A 25 mm square servomotor turns a small crank that pushes pick-up heads out. This part holds the motor on the edge of a frame and limits the crank's swing. Datum: motor axis, z = 0 on the motor's face, y towards the outside.

- Motor: pilot 20 across and 2.5 high, 5 mm shaft, two M3 threads on a 28 circle at 135° and 315°. Peak torque 0.26 N m.
- Frame: a wall from y -20.5 to -13.5, with its top at z 2 and M3 threads at x ±17, y -17.
- Crank: 18 across, underside at z 9. A 2.5 mm pin under it, at radius 6.2, reaches down to z 6; it stands at 130° when parked. The crank must be stopped at -5° and 150° from there.
- The heads push back with up to 8 N, about 30 above the motor's face.
- The motor and its screws must come off from outside the wall or from above.
- 120 a year.

The motor's axis must stand square to the frame, so its seat and the step on the wall are cut from one zero. That makes it a milled part, in 6061-T6: 8 N at 30 mm is only 0.24 N m.

The plate is 8 thick and 44 wide, and leaves 1 mm under the crank. A step 2 deep lets it lie on the wall's top, with two M3 screws 34 apart. A recess 3.2 deep takes the motor's pilot, and a 6 mm hole clears the shaft. All four screw heads are sunk.

The stop costs no extra part. An arc-shaped slot, 3 wide and 2.5 deep, is milled in the top at radius 6.2. The pin runs in it with 0.5 below, and the slot's ends stop it at -5° and 150°. Between slot and pilot recess 2.3 of metal remains.

The outer edge narrows to a nose 13 wide.

The part in OpenSCAD (millimetres):

```openscad
// Kicker mount.

$fn = 96;

CLEARANCE = 3.4;
COUNTERBORE = 6.2;
SINK = 3.2;
MOUTH = 0.3;  // lead-in of reamed holes
SMALL_DOWEL = 2.5;
WALL_Z = 98;
BASE_FLAT = 84.5;
WALL = 7;
KICKER_Y = 98;
KICK_STOPS = [-5, 150];
STOP_R = 6.2;
STOP_ANGLE = 130;
STOP_SLOT_W = 3;
STOP_SLOT_DEPTH = 2.5;
MOUNT_Z = 96;
MOUNT_H = 8;
MOUNT_W = 44;
MOUNT_SHOULDER = 7;
MOUNT_NOSE = 19;
MOUNT_NOSE_W = 13;
MOUNT_SCREW_X = 17;
MOUNT_SEAT_H = 3.2;
SERVO_DIAGONAL = 135;
SERVO_PILOT = 20;
SERVO_PCD = 28;
SERVO_SHAFT = 5;
eps = 0.01;

back = BASE_FLAT - WALL - KICKER_Y;
half = MOUNT_W / 2;
waist = [MOUNT_NOSE_W / 2 + 7, MOUNT_SHOULDER + 1];

function polar(radius, angle) = radius * [cos(angle), sin(angle)];

// Round holes that go down from z = 0

module through(d, depth) {
    translate([0, 0, -depth - eps])
        cylinder(d = d, h = depth + 2 * eps);
}

module reamed_flat(d, depth) {
    rotate_extrude()
        polygon([
            [0, eps], [d / 2 + MOUTH, eps], [d / 2 + MOUTH, 0],
            [d / 2, -MOUTH], [d / 2, -depth], [0, -depth]
        ]);
}

module counterbored(depth) {
    through(CLEARANCE, depth);
    translate([0, 0, -SINK])
        cylinder(d = COUNTERBORE, h = SINK + eps);
}

// Slot with round ends along an arc about the origin
module slot_arc(radius, start, end, width, steps = 48) {
    r = width / 2;
    polygon([
        for (k = [1 : steps - 1])
            polar(radius + r, start + (end - start) * k / steps),
        for (k = [0 : steps])
            polar(radius, end) + polar(r, end + 180 * k / steps),
        for (k = [1 : steps - 1])
            polar(radius - r, end - (end - start) * k / steps),
        for (k = [0 : steps])
            polar(radius, start) + polar(r, start + 180 + 180 * k / steps)
    ]);
}

module plan() {
    // the waist is the only inner corner
    offset(r = -6) offset(delta = 6)
        polygon([
            [half, back], [half, MOUNT_SHOULDER], waist,
            [MOUNT_NOSE_W / 2, MOUNT_NOSE], [-MOUNT_NOSE_W / 2, MOUNT_NOSE],
            [-half, MOUNT_SHOULDER], [-half, back]
        ]);
}

module mount() {
    play = (STOP_SLOT_W - SMALL_DOWEL) / 2 / STOP_R * 180 / PI;

    difference() {
        linear_extrude(MOUNT_H) plan();

        translate([-half - eps, back - eps, -eps])
            cube([MOUNT_W + 2 * eps, WALL + eps, WALL_Z - MOUNT_Z + eps]);

        translate([0, 0, MOUNT_H - STOP_SLOT_DEPTH])
            linear_extrude(STOP_SLOT_DEPTH + eps)
                slot_arc(STOP_R, STOP_ANGLE + KICK_STOPS[0] + play,
                         STOP_ANGLE + KICK_STOPS[1] - play, STOP_SLOT_W);

        mirror([0, 0, 1]) reamed_flat(SERVO_PILOT, MOUNT_SEAT_H);

        translate([0, 0, MOUNT_H])
            through(SERVO_SHAFT + 1, MOUNT_H - MOUNT_SEAT_H);

        for (s = [1, -1])
            translate([s * MOUNT_SCREW_X, back + WALL / 2, MOUNT_H])
                counterbored(MOUNT_H);

        for (k = [0, 1])
            rotate([0, 0, SERVO_DIAGONAL + 180 * k])
                translate([SERVO_PCD / 2, 0, MOUNT_H])
                    counterbored(MOUNT_H);
    }
}

mount();
```
